The fixed frame of an air-cooled outrunner motor takes 140 N of forward thrust and 5.4 N m, and lets cooling air in from behind and from the side. Forward from its rear face it meets a mount with four M4 screws on a 40 mm circle; two 12 × 24 × 6 bearings at 0.1 to 6.1 and 38 to 44 mm, with a 1.2 mm spring behind the front one; a core of 48 mm bore from 19.5 to 43.5 mm, keyed by a 3 × 12 mm pin; and an 83 mm rotor turning from 18.5 mm. Three leads leave in a rubber block at 9 to 15.4 mm height, 20 mm wide at 35 mm from the axis and 16 mm at 40.5 mm, under a 31 mm wide plate with two M2 screws 38.3 mm from the axis, 19° either side; 1,200 a year. Seen from the front, the pin lies 7.5° and the middle of the leads 120° anticlockwise from one of the M4 screws.

Bearings and core must share one axis, so I turn the base from 6061 bar and finish the column's fits last. Thrust pushes the rear bearing forward, so its seat, 23.99 mm and 6.1 mm deep, ends in a shoulder. The front seat is 24 H6 and 7.2 mm deep, so that the bearing can slide on its spring.

The core is glued on a 47.95 mm seat. At 5.4 N m the glue sees about 0.06 MPa. Inside that seat four arc windows carry air right through the column, with 2.8 mm ribs between them. They are shorter at the rear, to leave metal round the M4 threads.

The floor has 30 openings between 1.2 mm ribs, and the rim ten slots of 15.6 × 5 mm. Near the leads both stay closed and the rim is thicker, which gives the M2 threads their metal. The leads' notch narrows outward, so a pull wedges the block. The rim ends at 18 mm, 0.5 mm short of the rotor.

The part in FreeCAD (millimetres):

```python
"""Base."""

import math
import FreeCAD as App
import Part
from FreeCAD import Vector

BODY_D = 83
LEAD_IN = 0.5  # chamfer of seats and spigots
EDGE = 0.3  # broken edges
SLOT_EDGE = 0.2  # chamfer round the rim's slots
ARMS = 4
MOUNT_PCD = 40
MOUNT_M = 4
BASE_H = 18
RIM_FOOT_D, RIM_FOOT_Z, RIM_BAND = 78, 8, 2
RIM_BORE, FLOOR_Z = 76.4, 9
BASE_SLOTS, BASE_SLOT_L, BASE_SLOT_H, BASE_SLOT_Z, BASE_SLOT_ANGLE = 12, 15.6, 5, 12, 15
GRILLE_HOLES, GRILLE_RIB, GRILLE_D, GRILLE_CORNER = 36, 1.2, 76, 1.7
GRILLE_ROOT_D = 56
COLUMN_D, COLUMN_H, PEDESTAL_H = 50, 44, 6
SEAT_D, SEAT_Z = 47.95, 19.5  # the core is glued on here
WINDOW_R, WINDOW_W, WINDOW_STEP_Z = 18.25, 8.5, 12.5  # air ways through the column
WINDOW_FRONT_ARC, WINDOW_REAR_ARC = 54, 36
TUBE_BORE = 21
MOUNT_THREAD, MOUNT_DRILLED = 8.5, 10.5
LEAD_ANGLE, PAD_ARC, PAD_R, TROUGH_END_R = 120, 60, 35.4, 5  # at the leads the rim is thicker, and rim and floor have no openings
GATE_W, GATE_R, GATE_FLARE, GATE_TOP = 16, 40.5, 20, 15.4  # the leads drop into this notch, which narrows outward
BEARING_D = 24
BEARING_W = 6
REAR_SEAT_D, REAR_SEAT_DEPTH = 23.99, 6.1  # the middle of M7, with retaining compound for 180 C; the front seat is H6 and slides
WAVE_H = 1.2
FRONT_SEAT_DEPTH = BEARING_W + WAVE_H
CORE_BORE = 48
PIN_L = 12
PIN_NOTCH_D = 3.1
CAN_SCREW_M = 2
BUNDLE_R = 30.6
CLAMP_W = 31
CLAMP_PLAY = 0.2
CLAMP_SCREW_R, CLAMP_SCREW_ANGLE, CLAMP_THREAD, CLAMP_DRILLED = 38.3, 19, 3.9, 4.7
CORE_ANGLE = 7.5
COARSE = {2: 0.4, 3: 0.5, 4: 0.7, 5: 0.8}  # ISO metric pitches
ORIGIN, UP, DOWN = Vector(0, 0, 0), Vector(0, 0, 1), Vector(0, 0, -1)


def polar(radius, angle, z=0):
    return Vector(radius * math.cos(math.radians(angle)), radius * math.sin(math.radians(angle)), z)


def around(count, first=0):
    return [first + 360 * k / count for k in range(count)]


def clear_of_leads(count):
    """The angles of a ring of openings in the base, less those at the leads."""
    return [angle for angle in around(count, BASE_SLOT_ANGLE) if abs(angle - LEAD_ANGLE) > PAD_ARC / 2]


def gate_half(radius):
    """Half the width of the leads' notch, so far out from the axis."""
    return GATE_W / 2 + (GATE_R - radius) * math.tan(math.radians(GATE_FLARE))


def arc(start, middle, end):
    return Part.Arc(start, middle, end).toShape()


def line(start, end):
    return Part.LineSegment(start, end).toShape()


def slot_mouths(part, z, height):
    """The outer edges of the slots in a tapered rim."""
    cones = [f for f in part.Faces if isinstance(f.Surface, Part.Cone) and abs(f.CenterOfMass.z - z) < height / 2]
    rim = max(cones, key=lambda f: f.Area)
    return [e for e in rim.Edges
            if not isinstance(e.Curve, (Part.Line, Part.LineSegment)) and abs(e.CenterOfMass.z - z) < height / 2 + 0.01]


def rim_slot():
    """A slot through the rim, on the x axis."""
    x, z, end = RIM_BORE / 2 - 2, BASE_SLOT_Z, BASE_SLOT_H / 2
    y = BASE_SLOT_L / 2 - end
    profile = Part.Wire([
        line(Vector(x, -y, z - end), Vector(x, y, z - end)),
        arc(Vector(x, y, z - end), Vector(x, y + end, z), Vector(x, y, z + end)),
        line(Vector(x, y, z + end), Vector(x, -y, z + end)),
        arc(Vector(x, -y, z + end), Vector(x, -y - end, z), Vector(x, -y, z - end)),
    ])
    return Part.Face(profile).extrude(Vector(8, 0, 0))


def slot_arc(radius, start, end, width):
    """A slot with round ends, bent about the axis."""
    half, middle = width / 2, (start + end) / 2
    inner, outer = radius - half, radius + half
    return Part.Face(Part.Wire([
        arc(polar(outer, start), polar(outer, middle), polar(outer, end)),
        arc(polar(outer, end), polar(radius, end) + polar(half, end + 90), polar(inner, end)),
        arc(polar(inner, end), polar(inner, middle), polar(inner, start)),
        arc(polar(inner, start), polar(radius, start) + polar(half, start - 90), polar(outer, start)),
    ]))


def sector(count, rib, inner_d, outer_d, radius):
    """The room between two of so many radial ribs, about the x axis."""
    half = 180 / count
    inner, outer = inner_d / 2, outer_d / 2
    # the centres of the corner fillets, as angles from the x axis
    a_in = half - math.degrees(math.asin((rib / 2 + radius) / (inner + radius)))
    a_out = half - math.degrees(math.asin((rib / 2 + radius) / (outer - radius)))
    rib_ends, corners = {}, []
    for side in (-1, 1):
        c_in, c_out = polar(inner + radius, side * a_in), polar(outer - radius, side * a_out)
        square = side * (half + 90)
        p_in, p_out = c_in + polar(radius, square), c_out + polar(radius, square)
        rib_ends[side] = (p_in, p_out)
        corners.append(arc(polar(outer, side * a_out), c_out + polar(radius, (side * a_out + square) / 2), p_out))
        corners.append(arc(p_in, c_in + polar(radius, (square + side * (a_in + 180)) / 2), polar(inner, side * a_in)))
    low_out, low_in, high_out, high_in = corners
    return Part.Face(Part.Wire([
        arc(polar(outer, -a_out), polar(outer, 0), polar(outer, a_out)),
        high_out,
        line(rib_ends[1][1], rib_ends[1][0]),
        high_in,
        arc(polar(inner, a_in), polar(inner, 0), polar(inner, -a_in)),
        low_in,
        line(rib_ends[-1][0], rib_ends[-1][1]),
        low_out,
    ]))


def grille_opening():
    return sector(GRILLE_HOLES, GRILLE_RIB, GRILLE_ROOT_D, GRILLE_D, GRILLE_CORNER)


def column_windows(arc_angle, z, height):
    return [slot_arc(WINDOW_R, angle - arc_angle / 2, angle + arc_angle / 2, WINDOW_W).translated(Vector(0, 0, z)).extrude(UP * height)
            for angle in around(ARMS, 45)]


r, seat, bore, rear = BODY_D / 2, SEAT_D / 2, BEARING_D / 2, REAR_SEAT_D / 2
section = [
    (rear + LEAD_IN, 0), (COLUMN_D / 2 - LEAD_IN, 0), (COLUMN_D / 2, LEAD_IN), (COLUMN_D / 2, PEDESTAL_H),
    (RIM_FOOT_D / 2, RIM_FOOT_Z), (r, BASE_H - RIM_BAND), (r, BASE_H - EDGE), (r - EDGE, BASE_H),
    (PAD_R, BASE_H), (PAD_R, FLOOR_Z), (COLUMN_D / 2, FLOOR_Z), (COLUMN_D / 2, SEAT_Z), (seat, SEAT_Z),
    (seat, COLUMN_H - LEAD_IN), (seat - LEAD_IN, COLUMN_H), (bore + LEAD_IN, COLUMN_H), (bore, COLUMN_H - LEAD_IN),
    (bore, COLUMN_H - FRONT_SEAT_DEPTH), (TUBE_BORE / 2, COLUMN_H - FRONT_SEAT_DEPTH),
    (TUBE_BORE / 2, REAR_SEAT_DEPTH), (rear, REAR_SEAT_DEPTH), (rear, LEAD_IN),
]
points = [Vector(x, 0, z) for x, z in section]
base = Part.Face(Part.makePolygon(points + points[:1])).revolve(ORIGIN, UP, 360)

slot = rim_slot()
base = base.cut([slot.rotated(ORIGIN, UP, angle) for angle in clear_of_leads(BASE_SLOTS)])
base = base.makeChamfer(SLOT_EDGE, slot_mouths(base, BASE_SLOT_Z, BASE_SLOT_H))

trough = slot_arc(RIM_BORE / 2 - TROUGH_END_R, LEAD_ANGLE + PAD_ARC / 2 + 0, LEAD_ANGLE + 360 - PAD_ARC / 2, 2 * TROUGH_END_R)
points = [Vector(x, side * gate_half(x), 0) for x, side in ((BUNDLE_R, -1), (r + 1, -1), (r + 1, 1), (BUNDLE_R, 1))]
gate = Part.Face(Part.makePolygon(points + points[:1])).rotated(ORIGIN, UP, LEAD_ANGLE)
for profile in (trough, gate):
    base = base.cut(profile.translated(Vector(0, 0, FLOOR_Z)).extrude(UP * BASE_H))

clamp_l, clamp_w = BODY_D - 2 * PAD_R + 2, CLAMP_W + 2 * CLAMP_PLAY
clamp = Part.makeBox(clamp_l, clamp_w, BASE_H, Vector(PAD_R - clamp_l / 2, -clamp_w / 2, GATE_TOP))
base = base.cut(clamp.rotated(ORIGIN, UP, LEAD_ANGLE))
for side in (-1, 1):
    place = polar(CLAMP_SCREW_R, LEAD_ANGLE + side * CLAMP_SCREW_ANGLE, GATE_TOP)
    base = base.cut(Part.makeCylinder(CAN_SCREW_M / 2, CLAMP_THREAD, place, DOWN))
    base = base.cut(Part.makeCylinder((CAN_SCREW_M - COARSE[CAN_SCREW_M]) / 2, CLAMP_DRILLED, place, DOWN))

opening = grille_opening().extrude(UP * FLOOR_Z)
base = base.cut([opening.rotated(ORIGIN, UP, angle) for angle in clear_of_leads(GRILLE_HOLES)])
base = base.cut(column_windows(WINDOW_REAR_ARC, 0, WINDOW_STEP_Z))
base = base.cut(column_windows(WINDOW_FRONT_ARC, WINDOW_STEP_Z, COLUMN_H))

base = base.cut(Part.makeCylinder(PIN_NOTCH_D / 2, PIN_L, polar(CORE_BORE / 2, CORE_ANGLE, COLUMN_H), DOWN))
for angle in around(ARMS):
    place = polar(MOUNT_PCD / 2, angle)
    base = base.cut(Part.makeCylinder(MOUNT_M / 2, MOUNT_THREAD, place, UP))
    base = base.cut(Part.makeCylinder((MOUNT_M - COARSE[MOUNT_M]) / 2, MOUNT_DRILLED, place, UP))

result = base.removeSplitter()
Part.show(result)
```
